At a robot's elbow, a motor must come out on one side while the reducer stays bolted in on the other. Design the piece between them. Datum: the casting's ledge, z toward the reducer. The ledge lies in a Ø110 bore, with a Ø88 opening for the motor and twelve M4 threads on Ø102. The reducer, Ø110, sits at z 11; its long M4 screws run through to those threads, and it has a Ø84 pilot bore 3 deep. The motor's flange is Ø84, its shoulder at z 4, with a Ø63 spigot 6 long and four M4 screws on Ø74, 18° either side of the horizontal; it carries a shaft seal, and an O-ring on its spigot that seals against the bore round it. A Ø61.9 wave generator follows the motor through. Motor and reducer must share an axis within hundredths. Grease mustn't escape. Peak torque between reducer and casting is 178 N m. 1,500 yearly.

Everything here is round and concentric, so I turn a ring from 6061 bar and then drill it.

A spigot 83.98 mm across and 2.5 mm high enters the reducer's pilot bore with 0.02 mm of play. The 63 mm throat centres the motor's flange and still lets the 61.9 mm wave generator out. The rim is 109.6 mm, loose in the casting, so that only the reducer finds its place there.

The twelve long screws clamp ring and reducer together to the ledge. The peak asks 178/0.051 = 3.5 kN at their circle; at 4 kN each and a friction of 0.15 they hold 7.2 kN.

The flange sits in a recess 4 mm deep. Its M4 threads are blind, so no grease creeps out along them. A groove for a 90 × 1.5 O-ring lies between the spigot and the clamping screws and seals the reducer's face.

The model, in CadQuery:

```python
"""J3 adapter."""

import math
import cadquery as cq

LEAD_IN = 0.5
PILOT_PLAY = 0.02
AIR = 0.4
PITCH = 0.7
TAP_DRILL = 3.3
CLEAR = 4.5
REGISTER = 2.5
GEAR_D, GEAR_PCD, GEAR_COUNT, GEAR_PILOT = 110, 102, 12, 84
MOUNT_D, MOUNT_THROAT, MOUNT_PCD, MOUNT_SCREW = 84, 63, 74, 4
MOUNT_SUNK = 4
MOUNT_ANGLE = 18
J3_ADAPTER = 11
BORE, CORD = 90, 1.5  # bore, cord
GROOVE, BLIND_TAP = (2.1, 1.15), 6.2  # wide and deep; depth


def polar(r, angle):
    return (r * math.cos(math.radians(angle)), r * math.sin(math.radians(angle)))


def spun(points):
    """A solid of revolution about z from (r, z) points."""
    return cq.Workplane("XZ").polyline(points).close().revolve(360, (0, 0, 0), (0, 1, 0))


def oring_groove(level):
    wide, deep = GROOVE
    return (
        cq.Workplane("XY", origin=(0, 0, level - deep))
        .circle((BORE + CORD + wide) / 2)
        .circle((BORE + CORD - wide) / 2)
        .extrude(deep)
    )


def mount_holes():
    """Beside the motor's two free sides, where a straight driver passes."""
    return [polar(MOUNT_PCD / 2, side + s * MOUNT_ANGLE) for side in (0, 180) for s in (-1, 1)]


def tapped_hole():
    r, drill = MOUNT_SCREW / 2, TAP_DRILL / 2
    deep = BLIND_TAP + 2 * PITCH
    return spun([
        (0, -0.5),
        (r, -0.5),
        (r, BLIND_TAP),
        (drill, BLIND_TAP),
        (drill, deep),
        (0, deep + drill * math.tan(math.radians(20))),
    ])


def adapter(thick):
    """A ring with a spigot in the reducer."""
    top = thick + REGISTER
    outer, spigot = (GEAR_D - AIR) / 2, (GEAR_PILOT - PILOT_PLAY) / 2
    seat, throat = (MOUNT_D + AIR) / 2, MOUNT_THROAT / 2

    body = spun([
        # outside
        (outer - LEAD_IN, 0),
        (outer, LEAD_IN),
        (outer, thick - LEAD_IN),
        (outer - LEAD_IN, thick),
        (spigot, thick),
        (spigot, top - LEAD_IN),
        (spigot - LEAD_IN, top),
        # inside
        (throat + LEAD_IN, top),
        (throat, top - LEAD_IN),
        (throat, MOUNT_SUNK + LEAD_IN),
        (throat + LEAD_IN, MOUNT_SUNK),
        (seat, MOUNT_SUNK),
        (seat, LEAD_IN),
        (seat + LEAD_IN, 0),
    ])

    # O-ring groove
    body = body.cut(oring_groove(thick))

    # reducer
    reducer = (
        cq.Workplane("XY")
        .polarArray(GEAR_PCD / 2, 0, 360, GEAR_COUNT)
        .circle(CLEAR / 2)
        .extrude(thick)
    )
    body = body.cut(reducer)

    # motor flange
    hole = tapped_hole()
    for x, y in mount_holes():
        body = body.cut(hole.translate((x, y, MOUNT_SUNK)))
    return body


result = adapter(J3_ADAPTER)
```
